- Closes the cable opening in the back of a robot's turning column, and comes off for service.
- Datum: floor z = 0; y is measured from the turning axis. The column's flat rear face lies at x = -440.
- Opening: y = -38 to 210, z = 405 to 572, corners R25.
- Threads in the column: four M6, 10 mm deep, at y = -52 and 224, z = 390 and 598.
- The rear face spans y = -74 to 246 and ends at z = 634. The column's deck ends at z = 352 below.
- Fixed boxes stand behind the base, up to z = 276, and the cover swings over them.
- No load but its own weight and a knock. Weld spatter and dust.
- Yearly need: 1,500. Pieces over 300 mm are deburred by hand.

Nothing loads this cover, so it is a flat 2 mm sheet of DC01 steel. It weighs 0.304 × 0.312 × 0.002 × 7,850 = 1.5 kg, which one hand can hold while the screws go in. Steel stands up to spatter that would burn into plastic. Laser cutting needs no tooling, and a flat blank needs no bending.

The sheet is 304 mm wide and overlaps the opening by 28 mm at each side and 40 mm at the top. It stays 8 mm inside the column's side edges. At the bottom it runs on past the deck to z = 300, which leaves 24 mm over the fixed boxes.

Four 6.6 mm holes match the column's threads. At 312 mm high the cover is too long for the drum, so its edges are broken by hand before it is painted.

The part in build123d (millimetres):

```python
"""Rear cover, drawn flat: x is the brief's -y, y is its height z above the floor, and the face at z = 0 bears on the column."""

import math
from functools import cache
from build123d import *

CLEAR = {3: 3.4, 4: 4.5, 5: 5.5, 6: 6.6, 8: 9, 10: 11, 12: 13.5, 16: 17.5}


def facing(way, x=0, y=0, z=0):
    """A plane through the point that looks along an axis."""
    normal = Vector(*((1 if way[0] == "+" else -1) * (way[1] == a) for a in "XYZ"))
    return Plane((x, y, z), (0, normal.X, 0) if way[1] == "X" else (1, 0, 0), normal)


def outline(corners):
    """A closed wire through corners (x, y) or (x, y, radius)."""
    ends = []
    for k, (x, y, *r) in enumerate(corners):
        here = Vector(x, y)
        back, on = ((Vector(*corners[j % len(corners)][:2]) - here).normalized() for j in (k - 1, k + 1))
        half = math.radians(back.get_angle(on)) / 2
        r = r[0] if r else 0
        ends.append((here + back * (r / math.tan(half)), here + (back + on).normalized() * (r / math.sin(half) - r), here + on * (r / math.tan(half))) if r else (here,))
    edges = []
    for a, b in zip(ends, ends[1:] + ends[:1]):
        edges += [Edge.make_three_point_arc(*a)] if len(a) == 3 else []
        edges += [Edge.make_line(a[-1], b[0])] if (a[-1] - b[0]).length > 1e-6 else []
    return Wire(edges)


def box(x0, x1, y0, y1, r=0):
    return [(x0, y0, r), (x1, y0, r), (x1, y1, r), (x0, y1, r)]


def prism(plane, shape, z0, z1):
    """A diameter or an outline, drawn out along the plane's normal."""
    wire = outline(shape) if isinstance(shape, list) else Wire.make_circle(shape / 2)
    return Solid.extrude(plane.offset(z0) * Face(wire), plane.z_dir * (z1 - z0))


def sheet_piece(shape, thickness, holes):
    """A flat blank; holes are (x, y, diameter) or outlines."""
    with BuildPart() as blank:
        add(prism(Plane.XY, shape, 0, thickness))
        add([prism(Plane.XY, h, 0, thickness) if isinstance(h, list) else prism(facing("+Z", *h[:2]), h[2], 0, thickness) for h in holes], mode=Mode.SUBTRACT)
    return blank.part


INNER_Y = -74
OUTER_Y = 246
COVER_SCREWS = [(y, z) for y in (INNER_Y + 22, OUTER_Y - 22) for z in (390, 598)]
COVER_SHEET = 2
COVER_SHAPE = [(-y, z, 8) for y, z, _ in box(INNER_Y + 8, OUTER_Y - 8, 300, 612)]
COVER_HOLES = [(-y, z, CLEAR[6]) for y, z in COVER_SCREWS]


@cache
def make_rear_cover():
    return sheet_piece(COVER_SHAPE, COVER_SHEET, COVER_HOLES)


result = make_rear_cover()
```
